This part joins the shoulder motor to the wave generator of its strain wave reducer. It turns at up to 3,600 rpm in grease, and passes 3.2 N m at peak in both directions.

Measure along the shaft from the motor's mounting face.

- Motor shaft: 14 mm diameter, ending at 30 mm, with an M5 thread 11 mm deep in its end. Its 5 x 5 x 16 mm key lies between 12 and 28 mm, and its top is 9 mm from the axis.
- Wave generator: its seat must come to 40 mm. It has a 21 mm bore for centring and takes four M3 screws on a 28 mm circle.
- Room round it: a 50 mm bore up to 16 mm, and 60 mm beyond.

The generator's depth decides how the reducer's teeth mesh, so it mustn't depend on the fitter's feel. One per robot, 600 a year.

The depth comes from metal, not from adjustment. A blind socket 18 mm deep takes the shaft, and its 4 mm floor is drawn against the shaft's end by an M5 screw. The generator's face lies 10 mm beyond that floor's contact, which puts it at 40 mm.

It is turned from C45 bar, 35 mm in diameter and 32 mm long. The socket opens at one end and the pilot stands at the other, so one clamping can't reach both. The socket is bored first; face and pilot are then turned with the part on an expanding arbor in the socket, which puts them on its axis. The 4 mm pilot is 20.98 mm for the 21 mm bore. A 10 mm well behind it hides the screw's head.

The 5 mm keyway is milled along the socket to its floor and covers the whole key. At 3.2 N m the key presses with 457 N on about 22 mm², or 21 N/mm², which is light for this steel. 6 mm of wall remains outside the keyway.

Four M3 threads, 7 mm deep, hold the generator.

The part in CadQuery (millimetres):

```python
"""Shoulder adapter. z = 0 is the socket's open end, 12 mm from the motor's mounting face; z runs toward the wave generator."""

import math
import cadquery as cq

PITCH = {3: 0.5, 4: 0.7, 5: 0.8, 6: 1.0, 8: 1.25, 10: 1.5}
CLEAR = {3: 3.4, 4: 4.5, 5: 5.5, 6: 6.6, 8: 9, 10: 11}
LEAD_IN = 0.5

# Servo
SHAFT_D, SHAFT = 14, 30
KEY_WIDTH, KEY_FLOOR = 5, 4  # DIN 6885
END_SCREW = 5

# Reducer
GENERATOR_FOOT = 24

FLANGE_TOP = 16
ADAPTER_D, ADAPTER_LENGTH, ADAPTER_PILOT_D, ADAPTER_PILOT, ADAPTER_FLOOR = 35, 28, 21, 4, 4
ADAPTER_TOP, ADAPTER_WELL_D = ADAPTER_LENGTH + ADAPTER_PILOT, 10
GENERATOR_CIRCLE = 28
TAP_D, TAP_DEPTH = 3, 7


def adapter_socket(deck):
    """How deep the shaft stands in its adapter, with a deck of this thickness between motor and reducer."""
    return SHAFT - deck - (GENERATOR_FOOT - ADAPTER_LENGTH)


def tap_cutter(d, depth):
    """A blind tapped hole that goes down from the origin, with its core drilled three pitches deeper."""
    core = (d - PITCH[d]) / 2
    drill_depth = depth + 3 * PITCH[d]
    tip = drill_depth + core / math.tan(math.radians(59))
    return (
        cq.Workplane("XZ")
        .polyline([(0, 0), (d / 2, 0), (d / 2, -depth), (core, -depth), (core, -drill_depth), (0, -tip)])
        .close()
        .revolve(360, (0, 0, 0), (0, 1, 0))
        .val()
    )


socket = adapter_socket(FLANGE_TOP)

# Body and pilot
adapter = (
    cq.Workplane("XY")
    .circle(ADAPTER_D / 2)
    .extrude(ADAPTER_LENGTH)
    .faces(">Z").edges().chamfer(0.3)
    .faces(">Z").workplane()
    .circle((ADAPTER_PILOT_D - 0.02) / 2)
    .extrude(ADAPTER_PILOT)
    .faces(">Z").edges().chamfer(0.3)
)

# Well for the screw's head, shaft socket and screw hole
adapter = (
    adapter
    .faces(">Z").workplane().hole(ADAPTER_WELL_D, ADAPTER_TOP - socket - ADAPTER_FLOOR)
    .faces("<Z").workplane().hole(SHAFT_D, socket)
    .faces("<Z").edges().chamfer(LEAD_IN)
    .faces("<Z").workplane().hole(CLEAR[END_SCREW])
)

# Keyway, milled along the axis
keyway_run = KEY_FLOOR + KEY_WIDTH
keyway = (
    cq.Workplane("XY")
    .center(keyway_run / 2, 0)
    .slot2D(keyway_run + KEY_WIDTH, KEY_WIDTH)
    .extrude(socket)
)
adapter = adapter.cut(keyway)

# Taps for the wave generator
tap = tap_cutter(TAP_D, TAP_DEPTH)
taps = (
    cq.Workplane("XY", origin=(0, 0, ADAPTER_LENGTH))
    .polarArray(GENERATOR_CIRCLE / 2, 45, 360, 4)
    .eachpoint(lambda loc: tap.moved(loc), True)
)
adapter = adapter.cut(taps)

result = adapter
```
